On the frame of a children's walking aid, a sliding front leg is held by a spring index pin and, 25 mm further along, by a set screw; each needs its own threaded seat on the outside of the aluminium tube in which the leg slides. The tube's side is flat over a height of 20 mm and has a 10.5 mm hole there; both screws are M10×1, the pin's body has 9 mm of thread under a 13 mm hexagon, and its 5 mm pin, which stands 15 mm out from under that hexagon, must reach 6 mm below the tube's outer face. The pin holds the leg against about 85 N along the tube, the frame is heat-treated and coated as one after these seats are on, and 240 are needed a year.

The pin's reach sets the height: 15 mm from under the hexagon less 6 mm into the tube leaves 9 mm, which is also the full length of the thread. A taller boss would leave the pin short.

It is a plain ring, turned from 6061-T6 so that it welds to the aluminium tube and ages with it. The outside is 18 mm. That stays on the 20 mm flat, leaves 4 mm of wall round the M10 thread, and keeps 7 mm between neighbouring bosses for the weld. The thread is cut only after welding and heat treatment, because the heat would distort it, and is plugged while the frame is coated. All four edges have a 0.4 mm chamfer, which also leads the tap and the screw in. At 85 N the ring is hardly loaded; thread length and weld access size it.

The model, in OpenSCAD:

```openscad
// Pin boss.

$fn = 96;

PLUNGER_THREAD = 9;
c = 0.4;  // lead-in chamfer on every square outside corner

// A turned section (r, z), drawn anticlockwise
PIN_BOSS = [
    [5 + c, 0], [9 - c, 0],
    [9, c], [9, PLUNGER_THREAD - c],
    [9 - c, PLUNGER_THREAD], [5 + c, PLUNGER_THREAD],
    [5, PLUNGER_THREAD - c], [5, c]
];

module boss() {
    rotate_extrude()
        polygon(PIN_BOSS);
}

boss();
```
